- Front side of a labyrinth game's box, 331 mm long and 93 mm high. Datum: middle of the bottom edge, outer face; x right, z up.
- Side walls: 7 mm pine, with 6 mm end fingers at 12 mm pitch, the top one at z = 81 to 87.
- Drive shaft at (-11, 49), in a bush with a 9 mm body. The motor's flange takes three M4 screws, 31 mm above, left of and below the shaft; it comes off for service.
- Tilt pivot at (0, 80), inside only: bush body 8 mm across, 4.4 mm long, about 36 N.
- Lift-out floor, 3 mm plywood: its top is at z = 11 in the right inner corner and rises 1.2° to the left. Its tongue enters the wall by 2.5 mm over x = ±150, with a 20 mm notch at x = -11.
- A 12 mm ball leaves at x = 146. The tray's tongue, 30 × 3 mm, passes through at x = 138, z = 0.
- 20 a year, indoors.

The wall has to hold a drive, a pivot and a floor in one thin board. Planed pine, 7 mm thick, is sawn to length, grooved and drilled on a router, and finger-jointed to match the side walls.

The floor's groove is 3.4 mm wide and 3 mm deep, which leaves 4 mm of wood. It stops for 12 mm under the shaft. There its top edge would reach z = 14.7, right at the thread of the lowest screw insert. The M4 screws go into brass inserts in 5 mm holes, since pine threads would not last through repeated removal.

The pivot's seat is blind, 5 mm deep, as nothing has to be reached from outside. It keeps 4.5 mm of pine to the nearest insert hole.

The ball's exit is 19 mm wide with its lower edge at z = 10, about 1 mm under the floor's top, so no sill holds the ball. A 45° funnel widens it to 23 mm inside. The slot for the tray has round corner reliefs, because a router cannot cut sharp ones.

The part in FreeCAD (millimetres):

```python
"""Front wall."""

import math
import FreeCAD as App
import Part
from FreeCAD import Vector

BOX_L, BOX_W, BOX_H = 331, 286, 93
WOOD = 7                                    # thickness of the box's walls
FINGER, GLUE_LINE = 6, 0.05
EDGE_BREAK = 0.6
EXIT_X, EXIT_Z, EXIT_D = 146, 19.5, 19
EXIT_FUNNEL = 2                             # leads the ball out of the corner
FLOOR_T, FLOOR_LOW = 3, 11                  # return floor, and its top at the exit corner
FLOOR_FALL_X, FLOOR_FALL_Y = 1.2, 2         # degrees toward the exit
GROOVE_W, GROOVE_DEEP, GROOVE_END = 3.4, 3, 4       # the floor's groove in the front wall
GROOVE_LAND = 12
TRAY_X = 138
TONGUE_L, TONGUE_H, RELIEF_D = 30, 3, 4.2   # the tray's tongue in the front wall
INSIDE_L, INSIDE_W = BOX_L - 2 * WOOD, BOX_W - 2 * WOOD
PIVOT_Z = 80
PIVOT_SEAT = 8
PIVOT_SEAT_DEEP = 5
FRONT_X, FRONT_Z = -11, 49
SHAFT_SEAT = 9
FLANGE_PCD = 62
FLANGE_HOLES = [(0, FLANGE_PCD / 2), (-FLANGE_PCD / 2, 0), (0, -FLANGE_PCD / 2)]


def finger_gaps(height, first):
    """Lower and upper z of every other finger, from the top down; first is 0 or 1."""
    tops = range(height - first * FINGER, 0, -2 * FINGER)
    return [(z - FINGER - GLUE_LINE, z + GLUE_LINE) for z in tops]


def strip(length, height, gaps):
    """A board on edge: x along it, y = 0 its outer face, with finger gaps in both ends."""
    board = Part.makeBox(length, WOOD, height, Vector(-length / 2, 0, 0))
    for low, high in gaps:
        for x in (-length / 2, length / 2):
            board = board.cut(Part.makeBox(2 * WOOD, WOOD, high - low, Vector(x - WOOD, 0, low)))
    return board


def across(tool, x, y, z, seam=0):
    """Lay a round tool along -y from (x, y, z), its seam at an angle from +x toward +z."""
    turn = App.Rotation(Vector(1, 0, 0), 90) * App.Rotation(Vector(0, 0, 1), seam)
    tool.Placement = App.Placement(Vector(x, y, z), turn)
    return tool


def floor_middle(x, y):
    """Height of the return floor's middle plane."""
    return FLOOR_LOW - FLOOR_T / 2 + (INSIDE_L / 2 - x) * math.tan(math.radians(FLOOR_FALL_X)) + (INSIDE_W / 2 + y) * math.tan(math.radians(FLOOR_FALL_Y))


def groove(start, end):
    """Round-ended groove in the inner face, between two (x, z) centres."""
    p0, p1 = Vector(start[0], WOOD, start[1]), Vector(end[0], WOOD, end[1])
    along = (p1 - p0).normalize() * (GROOVE_W / 2)
    side = Vector(-along.z, 0, along.x)
    outline = Part.Wire([
        Part.LineSegment(p0 - side, p1 - side).toShape(),
        Part.Arc(p1 - side, p1 + along, p1 + side).toShape(),
        Part.LineSegment(p1 + side, p0 + side).toShape(),
        Part.Arc(p0 + side, p0 - along, p0 - side).toShape(),
    ])
    return Part.Face(outline).extrude(Vector(0, -GROOVE_DEEP, 0))


WALL_HOLES = [(FRONT_X, FRONT_Z, SHAFT_SEAT), *[(FRONT_X + x, FRONT_Z + y, 5) for x, y in FLANGE_HOLES]]
GROOVE_REACH = INSIDE_L / 2 - GROOVE_END - GROOVE_W / 2
GROOVE_STOP = (GROOVE_LAND + GROOVE_W) / 2
GROOVE_ENDS = [[(x, floor_middle(x, -(INSIDE_W + GROOVE_DEEP) / 2)) for x in run] for run in ((-GROOVE_REACH, FRONT_X - GROOVE_STOP), (FRONT_X + GROOVE_STOP, GROOVE_REACH))]

wall = strip(BOX_L, BOX_H, finger_gaps(BOX_H, 1))

# top edges: the outer one and both ends
top = [e for e in wall.Edges if e.CenterOfMass.z > BOX_H - 0.001 and e.CenterOfMass.y < WOOD - 0.001]
wall = wall.makeChamfer(EDGE_BREAK, top)

for x, z, d in WALL_HOLES:
    wall = wall.cut(across(Part.makeCylinder(d / 2, WOOD), x, WOOD, z))

for start, end in GROOVE_ENDS:
    wall = wall.cut(groove(start, end))

# ball exit, with a funnel inside and a broken edge outside
wall = wall.cut(across(Part.makeCylinder(EXIT_D / 2, WOOD), EXIT_X, WOOD, EXIT_Z))
funnel_r = EXIT_D / 2 + EXIT_FUNNEL
# the seam lies in the groove, so the funnel's face stays whole
wall = wall.cut(across(Part.makeCone(funnel_r, 0, funnel_r), EXIT_X, WOOD, EXIT_Z, -70))
break_r = EXIT_D / 2 + EDGE_BREAK
wall = wall.cut(across(Part.makeCone(0, break_r, break_r), EXIT_X, break_r, EXIT_Z))

wall = wall.cut(across(Part.makeCylinder(PIVOT_SEAT / 2, PIVOT_SEAT_DEEP), 0, WOOD, PIVOT_Z))

# the tray's tongue, with reliefs in its upper corners
tongue_l, tongue_h = TONGUE_L + 2 * GLUE_LINE, TONGUE_H + GLUE_LINE
wall = wall.cut(Part.makeBox(tongue_l, WOOD, 2 * tongue_h, Vector(TRAY_X - tongue_l / 2, 0, -tongue_h)))
for s, seam in ((-1, 0), (1, 180)):         # seams toward the middle of the tongue
    relief = Part.makeCylinder(RELIEF_D / 2, WOOD)
    wall = wall.cut(across(relief, TRAY_X + s * (TONGUE_L / 2 - 1.3), WOOD, TONGUE_H - 1.3, seam))

result = wall
Part.show(result)
```
